- Braces an upright plate that carries a motor, from behind. One stands at each side.
- Datum: rear face of the upright plate, top of the base plate, and the motor's centreline.
- Upright and base plate: acetal, each 15 mm thick; both may be drilled. The base plate runs on 44 mm behind the upright.
- Motor: 2.1 kg, 80 mm square, its underside 40 mm above the base plate. Its case is earthed.
- A housing wall stands 48 mm from the centreline on each side.
- In front of the upright turns a drum at 30 kV.
- Worst load: a 5 g knock forward, 103 N at 80 mm height, shared by two braces.
- Air to 45 °C.
- Quantity: 200 a year.

A forward knock tips the upright with 103 × 80 = 8,200 N mm about its front edge. A screw into the base plate 32 mm behind the upright works on a 47 mm lever, so each brace pulls with about 88 N, even if the upright's own screws give no help.

The block is milled from acetal. It grows with the plates in the heat. A metal brace just under the earthed motor would also bring earth close to the screw heads that face the drum.

It is 14 mm thick, 42 mm long and 36 mm high, so it stays 4 mm below the motor and ends on the base plate. One M5 thread enters from the front at 22 mm height and one from below, both 15 mm deep, and they don't meet. A 4 mm pin hole low in the front face stops it turning on its screw. The free top corner is cut off by 12 mm.

The model, in build123d:

```python
"""Gusset, drawn about its own middle, which stands 40 mm to the side of the motor's centreline.

y = 0 is the upright's rear face and z = 0 the base plate's top. PLINTH_TOP, that same top, and the two _Z values are heights in the machine.
"""

from build123d import *

DOWN = (0, 0, -1)
FRONT = (0, -1, 0)
HANGING = (Align.CENTER, Align.CENTER, Align.MAX)
PITCH = {3: 0.5, 4: 0.7, 5: 0.8, 6: 1, 8: 1.25}  # ISO metric coarse
PLINTH_TOP = 362
DOWEL_D = 4
DOWEL_DEEP = 7
GUSSET_SCREW_Z = 384
GUSSET_DOWEL_Z = 369
GUSSET_T, GUSSET_L, GUSSET_H, GUSSET_FOOT, GUSSET_THREAD = 14, 42, 36, 32, 15


def at(way, *points, x=None):
    """Places at these points, with z along way."""
    return [Location(Plane(origin=p, x_dir=x, z_dir=way)) for p in points]


def drilled(diameter, depth, way, *points):
    """Holes that open toward way."""
    with Locations(*at(way, *points)):
        Cylinder(diameter / 2, depth, align=HANGING, mode=Mode.SUBTRACT)


def tapped(size, depth, way, *points):
    """Blind threads, with the tap drill three pitches deeper."""
    drilled(size, depth, way, *points)
    drilled(size - PITCH[size], depth + 3 * PITCH[size], way, *points)


with BuildPart() as gusset:
    with BuildSketch(Plane.YZ):
        Polygon((0, 0), (GUSSET_L, 0), (GUSSET_L, GUSSET_H - 12), (GUSSET_L - 12, GUSSET_H), (0, GUSSET_H), align=None)
    extrude(amount=GUSSET_T / 2, both=True)
    tapped(5, GUSSET_THREAD, FRONT, (0, 0, GUSSET_SCREW_Z - PLINTH_TOP))
    drilled(DOWEL_D, DOWEL_DEEP, FRONT, (0, 0, GUSSET_DOWEL_Z - PLINTH_TOP))
    tapped(5, GUSSET_THREAD, DOWN, (0, GUSSET_FOOT, 0))

result = gusset.part
```
